Please design the front half of a cuticle nipper: one handle, its share of the pivot and the opposite jaw.

Datum: pivot at the origin, tool shut, y to the tip, z = 0 where the halves meet. The other half's cheek fills z = -3.25 to 0, reaches 8.7 mm from the pivot along y, is about 8 mm wide and swings 16 degrees. A rivet with a 4.47 mm shoulder at z = 0 and a 3 mm tail is set fast in your half, level with z = 3.25.

The jaws meet at x = 0 from y = 13.8, z = -1.5 to y = 20, z = 0.75. Skin lies on the -z side. The other jaw offers a 0.22 mm land, widening behind y = 15.4. A spring sits at x = -16.9, y = -48.5, facing 24 degrees below +x, held by an M2.5 x 3 screw.

The hand squeezes at y = -63: 30 N cutting, 100 N clenched. Wet use, 134 °C steam, 100,000 a year.

The edge must stay keen and the handle must not bend, so the lever is one piece of 420 stainless, hardened through. At this volume it is drop forged, with the handle to size and stock where it is milled.

The cheek keeps z = 0 to 3.25, and its inner face is ground. The shoulders clear the other cheek's swing and have 1 mm root radii, because a clench bends the handle at this half-thickness section.

The jaw is flat on the skin side and hollowed on the other, to a 25 degree wedge honed to 0.02 mm. That edge lands in the middle of the 0.22 mm land with 0.1 mm to spare each way. It stands 0.02 mm short of the middle line, so the tips touch first. A clench puts about 440 N on the jaws, which would crush the keen edge, so behind y = 15.4 it thickens into a heel.

The spring's seat is spot-faced with an 8 mm cutter, and its blind hole stops 4.1 mm deep, inside the polished outer face.

The part in FreeCAD (millimetres):

```python
"""Front lever. Left handle and right jaw. The rivet's tail is fast in its cheek."""

import FreeCAD as App
import Part
from FreeCAD import Vector
from math import asin, atan2, cos, dist, radians, sin, sqrt, tan

SWING = 16  # from open to shut
DRAFT = 5
HEAD_THICK, FACE_STOCK = 6.5, 1  # over the two flat faces, and what is milled off each
HEAD_FORGED = HEAD_THICK + 2 * FACE_STOCK
JAW_ROWS = [  # y, left x, right x, thickness, fullness on the left and on the right (0.55 is an ellipse)
    (7, -3.8, 3.8, HEAD_FORGED, 0.68, 0.68),
    (11, -2.4, 3.9, 7.6, 0.7, 0.85),
    (16, -1, 3.9, 5.4, 0.8, 0.95),
    (21, -1, 2.3, 3.8, 0.8, 0.9)]
HANDLE_ROWS = [  # in the same order
    (-5, -4.05, 4.1, HEAD_FORGED, 0.68, 0.68),
    (-7, -4.15, 4.15, HEAD_FORGED, 0.68, 0.7),
    (-9, -4.4, 4.2, HEAD_FORGED, 0.68, 0.72),
    (-11, -4.9, 3.2, 8.1, 0.67, 0.74),
    (-13, -5.65, 0.8, 7.5, 0.65, 0.75),
    (-16, -6.9, -2.4, 6.7, 0.6, 0.85),
    (-19, -8.3, -4.4, 6.2, 0.6, 0.9),
    (-23, -10.1, -6.2, 6, 0.6, 0.9),
    (-30, -13.4, -9.3, 6, 0.6, 0.9),
    (-38, -17.4, -12.8, 6.2, 0.6, 0.9),
    (-46, -21.3, -16.3, 6.7, 0.6, 0.9),
    (-53, -23.7, -19.2, 7.2, 0.6, 0.9),
    (-60, -24.7, -20.3, 7.5, 0.6, 0.9),
    (-67, -24.2, -19.9, 7.6, 0.6, 0.9),
    (-74, -22.3, -18.7, 7.3, 0.6, 0.9),
    (-80, -19.6, -16.6, 6.5, 0.6, 0.9),
    (-85, -16.4, -13.3, 5.1, 0.6, 0.9),
    (-89.5, -12.6, -10, 2.8, 0.6, 0.9)]
PAD_ROWS = [(-6, -3, -1.2, 4, 0.6, 0.9), (0, -3, 0.5, 6, 0.6, 0.9), (6, -3, -1.2, 4, 0.6, 0.9)]  # about the leaf's seat
TIP = 20
EDGE = 6.2  # with its heel
EDGE_X = 0.02  # the edges stand short of the middle line, so that their tips touch first
JAW_BACK = (4, 12)  # where the curve to the tip begins
THROAT_TOP, THROAT_X = (1.4, 12.4), 0.85  # its side slants in toward its foot
CORNER_R = 1.7  # inside corners of the throat
CREASE, FACET_SLOPE, BLADE_TOP = 10.1, 30, 1.2  # the facet that leads down to the blade
HOLLOW_R, HOLLOW_AT, HOLLOW_SKEW, HOLLOW_LEAN = 2.5, (-1.2, 12), 28, 6
FLUSH_FROM, FLUSH_TILT = 9, 20  # the flat back of the blade brings the edge into the plane of the joint
WEDGE, APEX = 25, 0.02  # the cutting edge's angle and its honed width
HEEL_FROM, HEEL_RISE = 6.8, 0.6  # from here along the flat back, the edges thicken into heels that stop a hard grip
CHEEK_FRONT, CHEEK_REAR, CHEEK_NOSE, CHEEK_R = 8.6, -8.7, -1, 3
SHOULDER_R, SHOULDER_Y = 9.6, -0.3  # the shoulders of jaw and handle lie on one circle
STOP_X, STOP_R = -0.5, 0.2  # the corner of the handle's shoulder that stops the opening
ROOT_R = 1  # at the foot of both shoulders
FLOOR_R = SHOULDER_R + SHOULDER_Y - ROOT_R
RUN_OUT = 0.15  # the ground face above the milled floor
RELIEF_AT, RELIEF_D = (3.4, -10.5), 6  # under the cheek's free corner, for the other lever's root radius
TAIL_D = 3
SINK_D = 5.2
SIDE_PLAY = 0.015
BORE_CHAMFER = 0.15
CROTCH, SPLAY = (0.2, CHEEK_REAR), 24
BLEND_AT, BLEND_R = 9, 12  # where the milled crotch runs out into the forged face
END_FROM, END_AT, BOW_R, END_R = (-17.2, -76), (-13.6, -87.5), 25, 0.5  # the end is forged thick and cut to a point
GROOVE_AT, SCREW_AT = 32.5, 43.3  # down the shank
GROOVE_R, GROOVE_RING, GROOVE_AXIS = 1, 3.7, 1  # a ring about an axis behind the inner face
PAD, SEAT_D = 0.6, 8  # the leaf's seat is spot-faced this far above the inner face
THREAD = 2.5
PITCH = 0.45
THREAD_DEPTH, DRILL_DEPTH, LEAD_IN_D = 3.2, 4.1, 2.8
ON_FLUSH = App.Placement(Vector(0, FLUSH_FROM, -HEAD_THICK / 2), Vector(1, 0, 0), FLUSH_TILT)
BEVEL = ON_FLUSH * App.Placement(Vector(EDGE_X, 0, APEX), Vector(0, 1, 0), -WEDGE)
HEEL = ON_FLUSH * App.Placement(Vector(0, HEEL_FROM - HOLLOW_R, 0), Vector(1, 0, 0), -90)
FACET_FOOT = CREASE + (HEAD_THICK / 2 - BLADE_TOP) / tan(radians(FACET_SLOPE))
HOLLOW = (App.Placement(Vector(*HOLLOW_AT, 0), Vector(0, 0, 1), -HOLLOW_SKEW)
          * App.Placement(Vector(0, 0, 0), Vector(1, 0, 0), -HOLLOW_LEAN))  # y along the bowl, from its rear end
ON_SHANK = App.Placement(Vector(*CROTCH, 0), Vector(0, 0, 1), -SPLAY)  # y along the inner face toward the joint, x out of it
ON_SEAT = ON_SHANK * App.Placement(Vector(PAD, -SCREW_AT, 0), App.Rotation())
ON_GROOVE = ON_SHANK * App.Placement(Vector(-GROOVE_AXIS, -GROOVE_AT, 0), App.Rotation())


def placed(shape, placement):
    shape.Placement = placement
    return shape


def line(*points):
    return Part.makePolygon([Vector(*point) for point in points])


def arc(start, middle, end):
    return Part.Arc(Vector(*start), Vector(*middle), Vector(*end)).toShape()


def radius_arc(start, end, radius):
    """An arc that bulges to the left on its way, or to the right if the radius is negative."""
    start, end = Vector(*start), Vector(*end)
    chord = end - start
    sag = radius * (1 - sqrt(1 - (chord.Length / 2 / radius) ** 2))
    return arc(start, (start + end) * 0.5 + Vector(-chord.y, chord.x, 0) * (sag / chord.Length), end)


def prism(edges, z, height):
    face = Part.Face(Part.Wire(edges))
    face.translate(Vector(0, 0, z))
    return face.extrude(Vector(0, 0, height))


def round_corner(solid, corner, radius):
    """Round the upright edge at a corner of the outline."""
    upright = [edge for edge in solid.Edges
               if all(v.Point.distanceToPoint(Vector(*corner, v.Z)) < 1e-6 for v in edge.Vertexes)]
    return solid.makeFillet(radius, upright)


def section(y, left, right, thick, left_full, right_full):
    """A rounded section with draft both ways from the parting."""
    half, h = (right - left) / 2, thick / 2

    def quarter(side, up, full):
        return [(side * half, 0),
                (side * (half - full * h * tan(radians(DRAFT))), up * full * h),
                (side * full * half, up * h),
                (0, up * h)]

    def curve(points):
        bezier = Part.BezierCurve()
        bezier.setPoles([Vector(left + half + x, y, z) for x, z in points])
        return bezier.toBSpline()

    # one smooth edge above the parting and one below
    above = curve(quarter(1, 1, right_full))
    above.join(curve(quarter(-1, 1, left_full)[::-1]))
    below = curve(quarter(-1, -1, left_full))
    below.join(curve(quarter(1, -1, right_full)[::-1]))
    return Part.Wire([above.toShape(), below.toShape()])


def loft(rows):
    return Part.makeLoft([section(*row) for row in rows], True, False, False, 8)


def forging():
    """The handle and its groove to size; head, jaw, the leaf's pad and the handle's end with stock."""
    groove = placed(Part.makeTorus(GROOVE_RING, GROOVE_R, Vector(0, 0, 0), Vector(0, 1, 0)), ON_GROOVE)
    return (
        loft([HANDLE_ROWS[0], JAW_ROWS[0]])
        .fuse(loft(HANDLE_ROWS))
        .fuse(loft(JAW_ROWS))
        .fuse(placed(loft(PAD_ROWS), ON_SEAT))
        .cut(groove)
    )


def on_shank(x, y):
    return ON_SHANK.multVec(Vector(x, y, 0))


def outline():
    """The lever's outline, milled through the forging."""
    def blend(angle):
        return on_shank(BLEND_R * (1 - cos(angle)), -BLEND_AT - BLEND_R * sin(angle))

    run_out = radians(20)
    bow = atan2(END_AT[1] - END_FROM[1], END_AT[0] - END_FROM[0]) + asin(dist(END_FROM, END_AT) / 2 / BOW_R)
    ahead, aside = Vector(cos(bow), sin(bow), 0), Vector(sin(bow), -cos(bow), 0)
    end_centre = Vector(*END_AT, 0) + aside * END_R
    end_foot = end_centre + ahead * END_R
    nose_foot = (CHEEK_NOSE - CHEEK_R, CHEEK_FRONT - CHEEK_R)
    back_x, back_y = JAW_BACK[0] - EDGE_X, TIP - JAW_BACK[1]
    body = prism([
        # along the rear of the cheek and down the inner face, until it runs out of the forging
        line((FLOOR_R, CHEEK_REAR), CROTCH, blend(0)),
        arc(blend(0), blend(run_out / 2), blend(run_out)),
        # into the inner face of the handle and round its end
        line(blend(run_out), END_FROM),
        radius_arc(END_FROM, END_AT, -BOW_R),
        arc(END_AT, end_centre + (ahead - aside) * (END_R / sqrt(2)), end_foot),
        line(end_foot, end_foot + aside * 2, (-30, -90), (-30, -40), nose_foot),
        # along the front of the cheek, then round the throat and the blade
        radius_arc(nose_foot, (CHEEK_NOSE, CHEEK_FRONT), CHEEK_R),
        line((CHEEK_NOSE, CHEEK_FRONT), (THROAT_X, CHEEK_FRONT), THROAT_TOP, (EDGE_X, TIP - EDGE), (EDGE_X, TIP)),
        radius_arc((EDGE_X, TIP), JAW_BACK, (back_x**2 + back_y**2) / (2 * back_x)),
        line(JAW_BACK, (FLOOR_R, CHEEK_REAR)),
    ], -HEAD_THICK, 2 * HEAD_THICK)
    for corner in (CROTCH, (THROAT_X, CHEEK_FRONT), THROAT_TOP):
        body = round_corner(body, corner, CORNER_R)
    return body


def recess():
    """Where the other cheek swings. The straight edge meets that cheek's end as the opening stop."""
    s, c = sin(radians(SWING)), cos(radians(SWING))
    along = SHOULDER_Y * s - sqrt(SHOULDER_R**2 - (CHEEK_REAR - SHOULDER_Y * c) ** 2)
    corner = (along * c - CHEEK_REAR * s, along * s + CHEEK_REAR * c)
    stop = (STOP_X, (CHEEK_REAR + STOP_X * s) / c)
    body = prism([
        line((STOP_X, CHEEK_REAR - 4), stop, corner),
        arc(corner, (0, SHOULDER_Y + SHOULDER_R), (SHOULDER_R, SHOULDER_Y)),
        line((SHOULDER_R, SHOULDER_Y), (SHOULDER_R, CHEEK_REAR - 4), (STOP_X, CHEEK_REAR - 4)),
    ], RUN_OUT, -HEAD_THICK)
    body = round_corner(body, corner, CORNER_R)
    return round_corner(body, stop, STOP_R)


def joint_room():
    """What a lever gives up to the other, below its own cheek."""
    # the ground face, with a round at its foot
    ground = Part.makeCylinder(FLOOR_R, ROOT_R, Vector(0, 0, SIDE_PLAY / 2)).cut(
        Part.makeTorus(FLOOR_R, ROOT_R, Vector(0, 0, SIDE_PLAY / 2 + RUN_OUT - ROOT_R)))
    relief = Part.makeCylinder(RELIEF_D / 2, 2 * ROOT_R, Vector(*RELIEF_AT, -ROOT_R))
    room = recess()
    rim = [edge for edge in room.Edges if all(abs(v.Z - RUN_OUT) < 1e-6 for v in edge.Vertexes)]
    return room.makeFillet(ROOT_R, rim).cut(ground).fuse(relief)


def hollow(*bounds):
    """The bowl in the blade, above its floor and ahead of any other plane."""
    bowl = placed(Part.makeBox(12, 20, 30, Vector(HOLLOW_R - 12, -HOLLOW_R, -15)), HOLLOW)
    for bound in bounds:
        bowl = bowl.common(placed(Part.makeBox(100, 100, 100, Vector(-50, -50, 0)), bound))
    return bowl.makeFillet(HOLLOW_R, bowl.Edges)


def countersink(diameter, at, inward):
    """A cone of 90 degrees."""
    return Part.makeCone(diameter / 2, 0, diameter / 2, at, inward)


upper_face = Part.makeBox(20, 50, HEAD_THICK, Vector(-10, -25, HEAD_THICK / 2))
lower_face = Part.makeBox(20, 50, HEAD_THICK, Vector(-10, -25, -1.5 * HEAD_THICK))
flush = placed(Part.makeBox(12, 14, 6, Vector(-6, 0, -6)), ON_FLUSH)
facet_points = [(CREASE, HEAD_THICK / 2), (FACET_FOOT, BLADE_TOP), (TIP, BLADE_TOP), (TIP, HEAD_THICK),
                (CREASE, HEAD_THICK / 2)]
facet = Part.Face(line(*[(-HEAD_THICK, y, z) for y, z in facet_points])).extrude(Vector(2 * HEAD_THICK, 0, 0))
part = (
    forging()
    .common(outline())
    .cut(upper_face)
    .cut(lower_face)
    .cut(flush)
    .cut(facet)
    .cut(hollow(BEVEL, HEEL))
    .cut(hollow(BEVEL * App.Placement(Vector(0, 0, HEEL_RISE), App.Rotation())))
    .cut(joint_room())
)

rivet_head = Vector(0, 0, HEAD_THICK / 2)
bore_foot = Vector(0, 0, SIDE_PLAY / 2)
up, down = Vector(0, 0, 1), Vector(0, 0, -1)
seat, outward, inward = Vector(0, 0, 0), Vector(1, 0, 0), Vector(-1, 0, 0)
result = (
    part
    .cut(Part.makeCylinder(TAIL_D / 2, HEAD_THICK, rivet_head, down))
    .cut(countersink(SINK_D, rivet_head, down))
    .cut(countersink(TAIL_D + 2 * BORE_CHAMFER, bore_foot, up))
    .cut(placed(Part.makeCylinder(SEAT_D / 2, 2, seat, outward), ON_SEAT))
    .cut(placed(Part.makeCylinder(THREAD / 2, THREAD_DEPTH, seat, inward), ON_SEAT))
    .cut(placed(countersink(LEAD_IN_D, seat, inward), ON_SEAT))
    .cut(placed(Part.makeCylinder((THREAD - PITCH) / 2, DRILL_DEPTH, seat, inward), ON_SEAT))
    .removeSplitter()
)
Part.show(result)
```
